A pool robot's pump sends about 13 m³/h up through the lid. The cap guides this jet out so that it presses the robot onto the floor or wall with about 8 N.

Datum: x from the centre plane, y rearward, z above the floor.
- Lid crown: a sphere of radius 1250, highest at y 100, z 279. Its opening is round in front (radius 31.5 about y 66) and square behind, to y 98.
- A raised bead surrounds a field of 110.6 × 90.6, corners 26.3, centred at y 66.
- Four sockets in the lid, x ±48, y 40 and 92: 7 in diameter, floor z 270 and 2.2 thick. 2.9 × 9.5 screws come from below.
- Two 5 mm air vents at x ±15, y 104 must stay open.
- The deck's outlet collar, of the same plan, ends at z = 248.5 + 0.087y. Bars across it, about 9 mm apart, keep fingers off the impeller.

The robot may stand 350 high. Sun, chlorine. 60,000 a year.

The push comes from the jet's speed, so the mouth's size is the main choice. At 13 m³/h, 3.6 kg/s pass. A mouth of 46 × 34 mm with 9 mm corners has 1,490 mm², so the water leaves at 2.4 m/s and pushes with 8.7 N. A wider mouth would push less.

The mouth faces straight up, behind the crest of a low hood. The hood's front leans back, and its top is at z 307, well under the limit. Its walls are 2.4 mm thick, the leaning front 2.2 mm.

A flange of 110 × 90 mm follows the crown and lies inside the bead. It is 3 mm thick and has two holes over the air vents. Below it a tube reaches down to 0.5 mm above the deck's collar, so little water is lost under the lid. Four 6.5 mm bosses drop into the sockets, which locate the cap and hide the screws. Their pilot holes end at z 278, 0.7 mm beyond the screws' tips. The crown falls toward the front, so the skin left under the flange's top is 1.6 mm there and 3 mm at the back. Holes 1 mm deeper would leave only 0.6 mm in front, too thin to mould soundly.

ASA stands the sun. It is injection moulded, with the core rising through the tube to meet the cavity in the mouth.

The part in build123d (millimetres):

```python
"""Outlet cap."""

import math
from build123d import *

DRAFT = 0.6  # degrees, unless a wall is given its own; the mouth and the vents have none
LEAN = math.tan(math.radians(DRAFT))
FAR = 400  # beyond the product
SMALL_PILOT = 2.3
SMALL_BOSS = 6.5
LID_TOP = 279
LID_TOP_Y = 100
LID_TOP_RADIUS = 1250
PUMP_Y, OUTLET_RADIUS, OUTLET_BACK, CAP_TOP, CAP_FLANGE, CAP_CORNER = 66, 31, 95, 308, (110, 90), 26
JET_SIZE, JET_Y = (46, 34), 76  # the hood opens upward behind its crest: the jet presses the tracks down with about 8 N
CROWN_VENTS, VENT_DIAMETER = [(x, 104) for x in (-15, 15)], 5  # at the top of the lid's inside, through the cap's flange
CAP_SCREWS = [(x, y) for x in (-48, 48) for y in (40, 92)]
CAP_SEAT_Z = 270
DECK = (246, 5)  # height at y 0 and tilt of the deck's top


def outline(*corners):
    """A face through corners (u, v), or (u, v, radius) where the corner is rounded."""
    marks = []
    for before, corner, after in zip(corners[-1:] + corners[:-1], corners, corners[1:] + corners[:1]):
        at = Vector(corner[:2])
        if len(corner) == 2:
            marks.append([at])
            continue
        a, b = (Vector(before[:2]) - at).normalized(), (Vector(after[:2]) - at).normalized()
        half = math.radians(a.get_angle(b)) / 2
        leg, bulge = corner[2] / math.tan(half), corner[2] / math.sin(half) - corner[2]
        marks.append([at + a * leg, at + (a + b).normalized() * bulge, at + b * leg])
    edges = []
    for mark, following in zip(marks, marks[1:] + marks[:1]):
        if len(mark) == 3:
            edges.append(Edge.make_three_point_arc(*mark))
        edges.append(Edge.make_line(mark[-1], following[0]))
    face = Face(Wire(edges))
    return face if face.normal_at().Z > 0 else -face


def oblong(width, length, radius=0):
    return outline(*((u * width / 2, v * length / 2, radius)[: 3 if radius else 2] for u, v in ((1, -1), (1, 1), (-1, 1), (-1, -1))))


def lofted(*faces, ruled=True):
    return Solid.make_loft([f.outer_wire() for f in faces], ruled)


def Post(d, root, tip, draft=DRAFT, mode=Mode.ADD):
    """A round boss or hole along z: diameter d at its root, drafted toward its tip."""
    top = d / 2 - abs(tip - root) * math.tan(math.radians(draft))
    section = Plane.XZ * outline((0, root), (d / 2, root), (top, tip), (0, tip))
    return BasePartObject(Solid.revolve(section, 360, Axis.Z), mode=mode)


def Pilot(d, mouth, bottom, straight=2.8, mode=Mode.SUBTRACT):
    """A blind hole along z for a thread-forming screw: a lead-in, so many diameters straight for the thread."""
    depth, way = abs(bottom - mouth), math.copysign(1, bottom - mouth)
    wall = [(0, 0), (d / 2 + 0.3, 0), (d / 2, 0.3), (d / 2, min(depth, straight * d))]
    if depth > straight * d:
        wall.append((d / 2 - (depth - straight * d) * 1.1 * LEAN, depth))
    return BasePartObject(turned(*((r, mouth + way * z) for r, z in [*wall, (0, depth)])), mode=mode)


def Pad(width, length, radius, root, tip, draft=DRAFT, mode=Mode.ADD):
    """A block or pocket along z with rounded corners: its size at the root, drafted toward its tip."""
    less = abs(tip - root) * math.tan(math.radians(draft))
    top = oblong(width - 2 * less, length - 2 * less, radius and max(radius - less, 0.3))
    return BasePartObject(lofted(Pos(0, 0, root) * oblong(width, length, radius), Pos(0, 0, tip) * top), mode=mode)


def turned(*corners):
    """A solid of revolution about z through corners (radius, z)."""
    return Solid.revolve(Plane.XZ * outline(*corners), 360, Axis.Z)


def across(corners, x0=-FAR, x1=FAR):
    """A prism along x through corners (y, z)."""
    return Solid.extrude(Plane.YZ.offset(x0) * outline(*corners), (x1 - x0, 0, 0))


def brick(x0, x1, y0, y1, z0, z1):
    return Solid.make_box(x1 - x0, y1 - y0, z1 - z0, Plane((x0, y0, z0)))


def ball(radius, y, top):
    """A sphere on the centre plane whose highest point is at y, top."""
    return Pos(0, y, top - radius) * Rot(0, 90, 0) * Solid.make_sphere(radius)


def level(row, y):
    """The height at y of a tilted plane, given by its height at y 0 and its tilt."""
    return row[0] + y * math.tan(math.radians(row[1]))


def above(row, lift=0):
    return across([(-FAR, level(row, -FAR) + lift), (FAR, level(row, FAR) + lift), (FAR, FAR), (-FAR, FAR)])


def outlet_face(z, grow=0, back=OUTLET_BACK):
    """The outlet's plan: round at the front, square at the back."""
    r = OUTLET_RADIUS + grow
    edges = [Edge.make_three_point_arc((-r, PUMP_Y, z), (0, PUMP_Y - r, z), (r, PUMP_Y, z))]
    spots = [(r, PUMP_Y, z), (r, back, z), (-r, back, z), (-r, PUMP_Y, z)]
    return Face(Wire(edges + [Edge.make_line(a, b) for a, b in zip(spots, spots[1:])]))


def outlet_tube(root, tip, grow=0, draft=DRAFT):
    less = abs(tip - root) * math.tan(math.radians(draft))
    return lofted(outlet_face(root, grow, OUTLET_BACK + 2.4 + grow), outlet_face(tip, grow - less, OUTLET_BACK + 2.4 + grow - less))


def hood(depth=0):
    """The dome on the outlet cap, before its mouth is cut; its front leans back."""
    def section(z, shift, less):
        plan = Pos(0, shift) * outlet_face(z, -less - depth, OUTLET_BACK + 2.6 - less - depth - shift)
        return plan.fillet_2d(12 - depth, plan.vertices().sort_by(Axis.Y)[-2:])

    with BuildPart() as form:
        add(lofted(section(272, -1.5, 0), section(CAP_TOP + 4, 16, 1)))
        add(ball(70 - depth, PUMP_Y + 5, CAP_TOP - depth), mode=Mode.INTERSECT)
        fillet(form.faces().filter_by(GeomType.SPHERE)[0].edges(), 8 - depth)
    return form.part


with BuildPart() as cap:
    with Locations((0, PUMP_Y)):
        Pad(*CAP_FLANGE, CAP_CORNER, 276, 285)
    add(ball(LID_TOP_RADIUS, LID_TOP_Y, LID_TOP + 3), mode=Mode.INTERSECT)
    add(hood())
    add(ball(LID_TOP_RADIUS, LID_TOP_Y, LID_TOP), mode=Mode.SUBTRACT)
    add(outlet_tube(279.5, 245) & above(DECK, 3))
    with Locations(*CAP_SCREWS):
        Post(SMALL_BOSS, 279, CAP_SEAT_Z)
        Pilot(SMALL_PILOT, CAP_SEAT_Z, 278)  # 0.7 beyond the screws' tips; leaves 1.6 of skin over the front two
    add(outlet_tube(245, 278, -2), mode=Mode.SUBTRACT)
    add(hood(2.4) & brick(-50, 50, 0, FAR, 277.5, FAR), mode=Mode.SUBTRACT)
    with Locations((0, JET_Y)):
        Pad(*JET_SIZE, 9, 290, CAP_TOP + 2, 0, mode=Mode.SUBTRACT)
    with Locations(*CROWN_VENTS):
        Post(VENT_DIAMETER, 276, 285, 0, mode=Mode.SUBTRACT)

result = cap.part
```
